Two light pipes run along the outside of a drive tray's right wall and need a guard that also steadies the tray in its bay. In mm, with x from the tray's centreline, y back from the pan's front and z up from the floor's underside: the wall's face is at x = 51.9 and the bay's at 54.5 (±0.1). The pipes are 1.8 thick and 2.4 high, with their middles at z = 2.4 and 12.2; the upper climbs to 16.7 ahead of y = 14, the lower to 10.3 ahead of y = 19. Their ends are at y = 144, facing two LEDs at y = 145 whose light must not mix. M2 standoffs end at x = 53.3, at y = 76 and 139, z = 7.1; their screw heads are 4 wide and 0.5 high. Drive screws with 5.1 heads go in at y = 23.4 and 125, z = 7.1. A 0.8 shield in front of the pan can hold the front end by a slot around x = 46, z = 13.5. The tray slides in backwards-first, 100,000 made yearly.

The pipes need 2.0 of depth, which leaves 0.6 to the bay. Quarter-hard 304 strip of 0.4 fits, with its face at x = 54.3, and is springy enough for integral tongues. A progressive die makes it.

Lips folded toward the wall stiffen the edges and enclose the pipes. Dimples 0.6 deep bring the web down to the standoffs and sink the screw heads 0.1 below the face. Holes of 6.2 pass the drive screws.

Two tongues, 14 by 5, carry pips that stand 0.5 proud and press on the bay. Pressed flush, by 0.5, a tongue sees 3 × 193,000 × 0.4 × 0.5 / (2 × 11.5²) = 438 MPa. Their free ends face the front, so they trail on insertion.

At the front a T-shaped tab turns in and keys into the shield, which saves a screw. At the rear a strip 5.6 high turns in by 35°: it leads the tray into the bay and passes between the LEDs. It crosses their line 2.2 behind their faces, so it doesn't screen the gap to the pipes; distance keeps the light apart there. The other pipe's end begins 9.8 - 1.2 = 8.6 aside and 1 ahead, 83° off an LED's axis, and gets about cos⁴ 83° = 0.0002 of the direct light that falls on the LED's own pipe.

CAD program (CadQuery, mm):

```python
"""Side cover."""

import cadquery as cq

DRIVE_END = 153.5
SIDE_YS = (DRIVE_END - 28.5, DRIVE_END - 130.1)
PAN_T = 0.6
PAN_IN = 51.3
FILM_T = 0.15
PAN_OUT = PAN_IN + PAN_T
SIDE_Z = PAN_T + FILM_T + 6.35
SLOPE = (4, 17)  # y between which the tray's wall falls from its high front end
STANDOFF_YS, STANDOFF = (76, 139), (2, 3.2, 2)  # thread, barrel and length of the side cover's standoffs
SHEET_T, SHEET_R, PIPE_ROOM = 0.4, 0.5, 2
COVER_X, COVER_YS, COVER_ZS = PAN_OUT + PIPE_ROOM, (-2.5, 144.5), (1.2, 13.6, 24)  # foot, run and peak of the web
DIMPLE_D, DIMPLE_H = 4.6, COVER_X - PAN_IN - STANDOFF[2]
ACCESS_D, SPACER_Y, SPACER = 6.2, 88.5, (4.5, 0.6)
TONGUE_YS, TONGUE, TONGUE_SLIT, PIP = (48, 100), (14, 5), 0.8, (1.5, 0.5)
KEY_XS, KEY_ZS = (45.4, 47.4), (1, 1.8)  # head and half widths of the tab that keys the cover's front into the shield
GUARD_W, GUARD_L, GUARD_ANGLE = 5.6, 4.5, 35  # the cover's turned-in end leads into the bay and stands between the lamps
HALF = 13.5
RIGHT = 54.4
SHIELD_T = 0.8
CLEAR_D = 2.4


def outline(*corners):
    """A polygon; a corner's third figure is its radius."""
    sketch = cq.Sketch().polygon([corner[:2] for corner in (*corners, corners[0])])
    for u, v, radius in [corner for corner in corners if len(corner) == 3]:
        sketch = sketch.vertices(cq.selectors.NearestToPointSelector((u, v, 0))).fillet(radius).reset()
    return sketch


def rectangle(us, vs, radius):
    return outline(*[(u, v, radius) for u, v in zip((us[0], us[1], us[1], us[0]), (vs[0], vs[0], vs[1], vs[1]))])


def prism(shape, plane, ends):
    """A sketch on a plane, extruded between two offsets from it."""
    return cq.Workplane(plane).workplane(offset=ends[0]).placeSketch(shape).extrude(ends[1] - ends[0])


def strip(points, thickness, radius):
    """The section of bent stock, from the corners of its middle line and the inner radius."""
    start, bend, end = [cq.Vector(*point) for point in points]
    before, after = (bend - start).normalized(), (end - bend).normalized()
    cosine = before.dot(after)
    # half the thickness, towards the inside of the bend
    first = (after - before * cosine).normalized() * (thickness / 2)
    last = (after * cosine - before).normalized() * (thickness / 2)
    miter = (first + last) * (1 / (1 + cosine))
    corners = [
        (start + first, None), (bend + miter, radius), (end + last, None),
        (end - last, None), (bend - miter, radius + thickness), (start - first, None),
    ]
    return outline(*[(p.x, p.y, r) if r else (p.x, p.y) for p, r in corners])


def emboss(x, y, flat, height):
    """One face of a round emboss in the web: a cone of 45 degrees that rises along x."""
    return cq.Workplane(obj=cq.Solid.makeCone(
        flat / 2 + abs(height), flat / 2, abs(height), cq.Vector(x, y, SIDE_Z), cq.Vector(height, 0, 0)))


def cover_embosses():
    """y, flat diameter and outward height: screw dimples, the spacer between the pipes, the tongues' pips."""
    return [*[(y, DIMPLE_D, -DIMPLE_H) for y in STANDOFF_YS], (SPACER_Y, SPACER[0], -SPACER[1]), *[(y + TONGUE[1] / 2, *PIP) for y in TONGUE_YS]]


def key_outline():
    (tip, shoulder), (neck, head) = KEY_XS, KEY_ZS
    half = [(tip, head, 0.4), (shoulder, head, 0.3), (shoulder, neck, 0.3), (RIGHT + 1, neck)]
    return outline(*half, *[(x, -z, *radius) for x, z, *radius in reversed(half)])


def tongue_outline(y, grow=0):
    half = TONGUE[1] / 2 + grow
    return outline((y - grow, SIDE_Z - half, 2 + grow), (y + TONGUE[0], SIDE_Z - half),
                   (y + TONGUE[0], SIDE_Z + half), (y - grow, SIDE_Z + half, 2 + grow))


(y0, y1), (foot, run, peak) = COVER_YS, COVER_ZS
top, knee = cq.Vector(COVER_X, SLOPE[0] - 2, peak), cq.Vector(COVER_X, SLOPE[1], run)
lip = strip([(-SHEET_T / 2, -1), (-SHEET_T / 2, SHEET_R + SHEET_T / 2), (PIPE_ROOM - 0.1, SHEET_R + SHEET_T / 2)], SHEET_T, SHEET_R)
middle, notch = COVER_X + SHEET_T / 2, KEY_ZS[0] + TONGUE_SLIT
key = strip([(middle, 2), (middle, -SHIELD_T / 2), (KEY_XS[0], -SHIELD_T / 2)], SHEET_T, SHEET_R)
guard_tip = (cq.Location((middle, y1 + 1, 0), (0, 0, 1), GUARD_ANGLE) * cq.Location((0, GUARD_L, 0))).toTuple()[0]
guard = strip([(middle, y1), (middle, y1 + 1), guard_tip[:2]], SHEET_T, SHEET_R)

# web
sheet = (COVER_X, COVER_X + SHEET_T)
cover = prism(outline((y0, foot, 2), (y1, foot, 1), (y1, run, 1), (knee.y, run), (top.y, peak, 2), (y0, peak, 2)), "YZ", sheet)
cover = cover.cut(prism(rectangle((y0 - 1, 1), (HALF - notch, HALF + notch), 0.4), "YZ", sheet))
cover = cover.cut(
    cq.Workplane("YZ", origin=(COVER_X, 0, 0))
    .pushPoints([(y, SIDE_Z) for y in SIDE_YS])
    .circle(ACCESS_D / 2)
    .extrude(SHEET_T)
)
for y in TONGUE_YS:
    cover = cover.cut(prism(tongue_outline(y, TONGUE_SLIT), "YZ", sheet).cut(prism(tongue_outline(y), "YZ", sheet)))

# key, guard and lips
cover = cover.union(
    prism(key, "XY", (0, 2 * HALF)).intersect(prism(key_outline(), cq.Plane.named("XZ", (0, 0, HALF)), (-2, 2)))
)
cover = cover.union(
    prism(guard, "XY", (SIDE_Z - GUARD_W / 2, SIDE_Z + GUARD_W / 2)).faces(">Y").edges("#Z").fillet(1)
)
for start, end in ((top, knee), (knee, cq.Vector(COVER_X, y1, run)), (cq.Vector(COVER_X, y1, foot), cq.Vector(COVER_X, 0, foot))):
    plane = cq.Plane(origin=start, xDir=(-1, 0, 0), normal=end - start)
    cover = cover.union(prism(lip, plane, (1.5, (end - start).Length - 1.5)))

# embosses and screw holes
for y, d, h in cover_embosses():
    cover = cover.union(emboss(COVER_X + SHEET_T * (h > 0), y, d, h))
    cover = cover.cut(emboss(COVER_X + SHEET_T * (h < 0), y, d, h))
cover = cover.cut(
    cq.Workplane("YZ", origin=(COVER_X, 0, 0))
    .pushPoints([(y, SIDE_Z) for y in STANDOFF_YS])
    .circle(CLEAR_D / 2)
    .extrude(2, both=True)
)

result = cover
```
